This is the body of a steering servo. It carries the motor, the lower gear bearings and the sensor, and sheds about 6 W of motor heat. It must pass a 62.5 x 30.5 mm opening.

Heights are from the servo's underside, x from its middle. Covers meet it at 5.6 and 38.6, each with four M2.5 screws at (±28, ±12.2).
- x = 16: bearing 6 x 17 x 6, top face at 32.4, 530 N; below it a 13 mm sensor, face at 25.4, 11 mm pilot, M2 screws at y = ±10.3.
- x = -0.45: 6 mm bush, flange seat at 32.4, 490 N. Above it turns a 24.8 mm wheel, from 32.75 to 34.05.
- x = -14.45: motor 24 x 26, face at 29.8, 6 mm boss, M2 screws at y = ±8.5, pinion up to 34.3 meshing with that wheel. Above the pinion, a 6 mm bush with its seat at 37.3. Round the bush's support turns a 22.2 mm wheel, from 34.3 up, with a 9.4 mm hollow.

A 3 mm pin at radius 9.2 round x = 16 hangs from a 26 mm wheel at 37 down to 32.7. It must stop 97 degrees either side of +x, with 1,065 N. The lead leaves at the +x end, at 7.6, in a rubber strain relief made for a 6.8 x 4 mm notch in a 2 mm wall. The control board, 25.8 mm wide, is clamped against this body with its top at 2.6. We need 1,500 a year.

Bearing loads and motor heat go through the same walls, so I mill it from 6061-T6 bar. The upper seats and the four spigots that locate the gear cover are cut in one clamping.

A deck from 29.8 to 32.4 separates motor and gears. Over the motor pinion stands an 8.6 mm hood for the upper bush. Its side is open up to 34.4, so the wheel can reach the pinion, and the deck's room has its round end centred on x = 2.5, so the wheel can be lowered beside the hood and slid under it. One 6 mm bore takes both the motor's boss and the bush, which puts them in line.

Two lugs on the deck, 4.3 mm high, stop the pin. Six grooves, 1.7 mm wide, are sawn round the outside for cooling. Behind the lower four the wall follows the groove floors at 1 mm, which saves mass. The screw threads stand in the corners, outside the upper seal groove, and open into the cooling grooves.

The model, in FreeCAD:

```python
"""Middle case."""

import math
import FreeCAD as App
import Part
from FreeCAD import Vector

LENGTH, WIDTH, CORNER_R = 62, 30, 0.5
LOWER_JOINT = 5.6
UPPER_JOINT = 38.6
OUTPUT_X = 16
EDGE = 0.3  # chamfer of edges and lead-ins
GROOVES, GROOVE_FIRST, GROOVE_PITCH, GROOVE_WIDTH, GROOVE_DEPTH, GROOVE_R = 6, 12.3, 3.6, 1.7, 1, 10
SCREW_X = 28
SCREW_Y = 12.2
CASE_THREAD = 2.5
CASE_TAP_DRILL = 2.05
TOP_DRILL_END, BOTTOM_DRILL_END = 24.3, 20  # the tap drills run on through two fins from each side
ROOM_R = 12.4
GEAR_ROOM_R = 13.2
LIP_R = 13.1
SPIGOT_D = 4
SPIGOT_TOP = 39.8
RING_R = 14.1
RING_GROOVE_WIDTH = 1
RING_GROOVE_DEPTH = 0.55
TRAY_FLOOR, FIN_WALL, FIN_WALL_FROM = 1, 1, 7.1  # above its joint flange the wall follows the grooves' floors
SECOND_PINION, THIRD_WHEEL = dict(module=0.5, teeth=11, shift=0.4), dict(module=0.5, teeth=45, shift=-0.4)
THIRD_PINION, OUTPUT_WHEEL = dict(module=0.7, teeth=11, shift=0.4), dict(module=0.7, teeth=36, shift=-0.4)
MIDDLE_X = OUTPUT_X - OUTPUT_WHEEL["module"] * (OUTPUT_WHEEL["teeth"] + THIRD_PINION["teeth"]) / 2
MOTOR_X = MIDDLE_X - THIRD_WHEEL["module"] * (THIRD_WHEEL["teeth"] + SECOND_PINION["teeth"]) / 2
RUN = 0.03
BREAK = 0.15
LOWER_BEARING = dict(bore=6, outside=17, width=6, inner_land=9, outer_land=14)  # 606, static rating 840 N
SEAT_PRESS = 0.012
BUSH_D = 6
DECK, HOOD_TOP, HOOD_D, HOOD_WINDOW_TOP, HOOD_WINDOW = 32.4, 37.3, 8.6, 34.4, 1.4
DECK_ROOM_R, DECK_ROOM_END = 12.6, 2.5  # room to slide the first wheel under the hood
BAY_FLOOR, BAY_FILLET = 31, 1.6  # bays that lighten the deck
DECK_RIBS = [(MOTOR_X, 9.2, 5), (MIDDLE_X, 10, 5)]  # place, boss diameter, width
STOP_R = 9.2
STOP_ANGLE = 97
STOP_PIN_D = 3
TRACK_WIDTH, TRACK_TOP, TRACK_RELIEF_ANGLE = 3.4, 36.7, 84
OUTPUT_Z = DECK - LOWER_BEARING["width"]
MOTOR_D = 24
MOTOR_FACE = 29.8
MOTOR_SCREW_Y = 8.5
CRADLE_PLAY, CRADLE_POCKET_R, CRADLE_BAY, ROOM_FILLET = 0.1, 11, 12.4, 4.2
SMALL_THREAD = 2
SMALL_CLEARANCE = 2.4
SENSOR_FACE = 25.4
SENSOR_PILOT_D, SENSOR_SCREW_Y = 11, 10.3
BOARD_THICKNESS = 0.8
PAD_THICKNESS = 1
PAD_SQUEEZE = 0.2
BOARD_Z = TRAY_FLOOR + PAD_THICKNESS - PAD_SQUEEZE
LEDGE = BOARD_Z + BOARD_THICKNESS
LEAD_Z = 7.6
NECK_WIDTH = 6.8
NECK_LENGTH = GROOVE_DEPTH + FIN_WALL
KEEPER_SEAT_WIDTH = 11.6
KEEPER_SEAT_R = 1.6
NOTCH_TOP = 2 * LEAD_Z - LOWER_JOINT
CASE_SCREWS = [(sx * SCREW_X, sy * SCREW_Y) for sx in (1, -1) for sy in (1, -1)]
MOTOR_SCREWS = [(MOTOR_X, side * MOTOR_SCREW_Y) for side in (1, -1)]
SENSOR_SCREWS = [(OUTPUT_X, side * SENSOR_SCREW_Y) for side in (1, -1)]
GROOVE_LEVELS = [GROOVE_FIRST + k * GROOVE_PITCH for k in range(GROOVES)]


def polar(radius, degrees, x=0, y=0):
    return Vector(x + radius * math.cos(math.radians(degrees)), y + radius * math.sin(math.radians(degrees)), 0)


def line(start, end):
    return Part.LineSegment(start, end).toShape()


def arc(start, middle, end):
    return Part.Arc(start, middle, end).toShape()


def prism(plan, bottom, top):
    """A plan raised between two levels."""
    return plan.translated(Vector(0, 0, bottom)).extrude(Vector(0, 0, top - bottom))


def box(x, length, width, bottom, top):
    """A box from x on, centred across the case."""
    return Part.makeBox(length, width, top - bottom, Vector(x, -width / 2, bottom))


def disc(radius, x):
    return Part.Face(Part.Wire(Part.Circle(Vector(x, 0, 0), Vector(0, 0, 1), radius).toShape()))


def bore(part, x, y, points):
    """Cuts a stepped hole, given as (diameter, level) pairs, in a part."""
    for (d1, z1), (d2, z2) in zip(points, points[1:]):
        if z1 == z2:
            continue
        if z1 > z2:
            d1, z1, d2, z2 = d2, z2, d1, z1
        if d1 == d2:
            step = Part.makeCylinder(d1 / 2, z2 - z1, Vector(x, y, z1))
        else:
            step = Part.makeCone(d1 / 2, d2 / 2, z2 - z1, Vector(x, y, z1))
        part = part.cut(step)
    return part


def rounded_rectangle(length, width, radius, x=0):
    a, b = length / 2 - radius, width / 2 - radius
    corners = [(x + a, b, 0), (x - a, b, 90), (x - a, -b, 180), (x + a, -b, 270)]
    edges = []
    for k, (cx, cy, angle) in enumerate(corners):
        nx, ny, next_angle = corners[(k + 1) % 4]
        end = polar(radius, angle + 90, cx, cy)
        edges.append(arc(polar(radius, angle, cx, cy), polar(radius, angle + 45, cx, cy), end))
        edges.append(line(end, polar(radius, next_angle, nx, ny)))
    return Part.Face(Part.Wire(edges))


def body_plan(inset=0, radius=CORNER_R):
    return rounded_rectangle(LENGTH - 2 * inset, WIDTH - 2 * inset, radius)


def oval(radius, left=-OUTPUT_X, right=OUTPUT_X):
    """The outline of the case's rooms, lips and ring grooves."""
    a, b = Vector(left, -radius, 0), Vector(right, -radius, 0)
    c, d = Vector(right, radius, 0), Vector(left, radius, 0)
    return Part.Face(Part.Wire([
        line(a, b),
        arc(b, Vector(right + radius, 0, 0), c),
        line(c, d),
        arc(d, Vector(left - radius, 0, 0), a),
    ]))


def ring_groove():
    bottom = UPPER_JOINT - RING_GROOVE_DEPTH
    outer = prism(oval(RING_R + RING_GROOVE_WIDTH / 2), bottom, UPPER_JOINT)
    return outer.cut(prism(oval(RING_R - RING_GROOVE_WIDTH / 2), bottom, UPPER_JOINT))


def arc_slot(radius, start, end, width, x=0):
    inner, outer, middle = radius - width / 2, radius + width / 2, (start + end) / 2
    first, last = polar(radius, start, x), polar(radius, end, x)
    return Part.Face(Part.Wire([
        arc(polar(outer, start, x), polar(outer, middle, x), polar(outer, end, x)),
        arc(polar(outer, end, x), last + polar(width / 2, end + 90), polar(inner, end, x)),
        arc(polar(inner, end, x), polar(inner, middle, x), polar(inner, start, x)),
        arc(polar(inner, start, x), first + polar(width / 2, start - 90), polar(outer, start, x)),
    ]))


def track_plan():
    """The stop pin's track: the pin meets its ends STOP_ANGLE from neutral."""
    end = STOP_ANGLE - math.degrees((TRACK_WIDTH - STOP_PIN_D) / 2 / STOP_R)
    return arc_slot(STOP_R, -end, end, TRACK_WIDTH, OUTPUT_X)


def deck_plans():
    """Room on the deck for the first two wheels, the lower bearing's way in and the stop pin. The two lugs between them are the stops."""
    track_inside = STOP_R - TRACK_WIDTH / 2
    return [
        oval(DECK_ROOM_R, -OUTPUT_X, DECK_ROOM_END),
        disc(LOWER_BEARING["outside"] / 2 + EDGE, OUTPUT_X),
        track_plan(),
        arc_slot((track_inside + DECK_ROOM_R) / 2, -TRACK_RELIEF_ANGLE, TRACK_RELIEF_ANGLE, DECK_ROOM_R - track_inside, OUTPUT_X),
    ]


def deck_bays():
    """Bays between the cross ribs that carry motor and third gear."""
    bays = prism(oval(ROOM_R), BAY_FLOOR, DECK)
    bays = bays.cut(box(MIDDLE_X, LENGTH, WIDTH, BAY_FLOOR, DECK))
    for x, boss, rib in DECK_RIBS:
        bays = bays.cut(Part.makeCylinder(boss / 2, DECK - BAY_FLOOR, Vector(x, 0, BAY_FLOOR)))
        bays = bays.cut(box(x - rib / 2, rib, WIDTH, BAY_FLOOR, DECK))
    rounded = []
    for bay in bays.removeSplitter().Solids:
        corners = [
            e for e in bay.Edges
            if e.BoundBox.ZLength > 1
            and any(math.isclose(abs(e.CenterOfMass.x - x), rib / 2, abs_tol=1e-4) for x, _, rib in DECK_RIBS)
        ]
        rounded.append(bay.makeFillet(BAY_FILLET, corners))
    return rounded


def cradle_plans():
    """The motor's cradle, open toward the end wall and toward the bay under the third gear."""
    return [
        disc((MOTOR_D + CRADLE_PLAY) / 2, MOTOR_X),
        disc(CRADLE_POCKET_R, CRADLE_POCKET_R - OUTPUT_X - ROOM_R),
        rounded_rectangle(CRADLE_BAY, 2 * ROOM_R, ROOM_FILLET),
    ]


def finned_room_plan():
    return body_plan(GROOVE_DEPTH + FIN_WALL, GROOVE_R - FIN_WALL)


def keeper_seat_plan():
    """The way in for the strain relief's inner flange, behind the end wall."""
    x = LENGTH / 2 - NECK_LENGTH - 2 * KEEPER_SEAT_R
    return rounded_rectangle(4 * KEEPER_SEAT_R, KEEPER_SEAT_WIDTH, KEEPER_SEAT_R, x)


def bearing_seat(bearing, face, way):
    """A bored seat with its lead-in, from a face up (1) or down (-1) to its shoulder."""
    seat = bearing["outside"] - SEAT_PRESS
    return [(seat + 2 * EDGE, face), (seat, face + way * EDGE), (seat, face + way * bearing["width"])]


top_band, bottom_band = GROOVE_LEVELS[-1] + GROOVE_WIDTH, GROOVE_LEVELS[0]
case = prism(body_plan(), LOWER_JOINT, UPPER_JOINT)
for x, y in CASE_SCREWS:  # spigots
    spigot = Part.makeCylinder((SPIGOT_D - RUN) / 2, SPIGOT_TOP - UPPER_JOINT, Vector(x, y, UPPER_JOINT))
    case = case.fuse(spigot)
case = case.removeSplitter()
case = case.makeChamfer(EDGE, [e for e in case.Edges if e.BoundBox.ZMin > SPIGOT_TOP - 0.01])
for x, y in CASE_SCREWS:
    case = bore(case, x, y, [(CASE_THREAD, SPIGOT_TOP), (CASE_THREAD, top_band), (CASE_TAP_DRILL, top_band), (CASE_TAP_DRILL, TOP_DRILL_END)])
    case = bore(case, x, y, [(CASE_THREAD, LOWER_JOINT), (CASE_THREAD, bottom_band), (CASE_TAP_DRILL, bottom_band), (CASE_TAP_DRILL, BOTTOM_DRILL_END)])
for z in GROOVE_LEVELS:
    groove = box(-LENGTH / 2 - 1, LENGTH + 2, WIDTH + 2, z, z + GROOVE_WIDTH)
    case = case.cut(groove.cut(prism(body_plan(GROOVE_DEPTH, GROOVE_R), z, z + GROOVE_WIDTH)))

# Lip for the bottom cover, and the ring groove
lip = prism(oval(LIP_R), LEDGE, LOWER_JOINT)
lip = lip.makeChamfer(BREAK, [e for e in lip.Edges if e.BoundBox.ZMax < LEDGE + 0.01])
case = case.fuse(lip).removeSplitter()
case = case.cut(ring_groove())

# Gear deck with its stops, its bays and the hood over the motor pinion
case = case.cut(prism(oval(GEAR_ROOM_R), TRACK_TOP, UPPER_JOINT))
for plan in deck_plans():
    case = case.cut(prism(plan, DECK, TRACK_TOP))
case = case.removeSplitter()
for bay in deck_bays():
    case = case.cut(bay)
case = case.fuse(Part.makeCylinder(HOOD_D / 2, HOOD_TOP - DECK, Vector(MOTOR_X, 0, DECK))).removeSplitter()
case = case.cut(box(MOTOR_X + HOOD_WINDOW, HOOD_D, HOOD_D, DECK, HOOD_WINDOW_TOP))

# Room for motor, sensor and board, and the motor's cradle
case = case.cut(prism(oval(ROOM_R), LEDGE, SENSOR_FACE))
case = case.cut(prism(finned_room_plan(), FIN_WALL_FROM, SENSOR_FACE))
for plan in cradle_plans():
    case = case.cut(prism(plan, SENSOR_FACE, MOTOR_FACE))
case = case.removeSplitter()

# Seats of motor, bushes, lower bearing and sensor
case = bore(case, MOTOR_X, 0, [(BUSH_D + 2 * EDGE, MOTOR_FACE), (BUSH_D, MOTOR_FACE + EDGE), (BUSH_D, HOOD_TOP - EDGE), (BUSH_D + 2 * EDGE, HOOD_TOP)])
case = bore(case, MIDDLE_X, 0, [(BUSH_D, MOTOR_FACE), (BUSH_D, DECK - BREAK), (BUSH_D + 2 * BREAK, DECK)])
case = bore(case, OUTPUT_X, 0, [*bearing_seat(LOWER_BEARING, DECK, -1), (SENSOR_PILOT_D, OUTPUT_Z), (SENSOR_PILOT_D, SENSOR_FACE)])
for x, y in MOTOR_SCREWS:
    case = bore(case, x, y, [(SMALL_CLEARANCE, MOTOR_FACE), (SMALL_CLEARANCE, DECK)])
for x, y in SENSOR_SCREWS:
    case = bore(case, x, y, [(SMALL_THREAD, SENSOR_FACE), (SMALL_THREAD, DECK)])

# Notch for the strain relief
case = case.cut(prism(keeper_seat_plan(), LEDGE, FIN_WALL_FROM))
case = case.cut(box(LENGTH / 2 - 2 * NECK_LENGTH, 4 * NECK_LENGTH, NECK_WIDTH, LEDGE, NOTCH_TOP))
case = case.cut(box(LENGTH / 2 - 2 * NECK_LENGTH, 4 * NECK_LENGTH, KEEPER_SEAT_WIDTH, LEDGE, LOWER_JOINT))

result = case.removeSplitter()
Part.show(result)
```
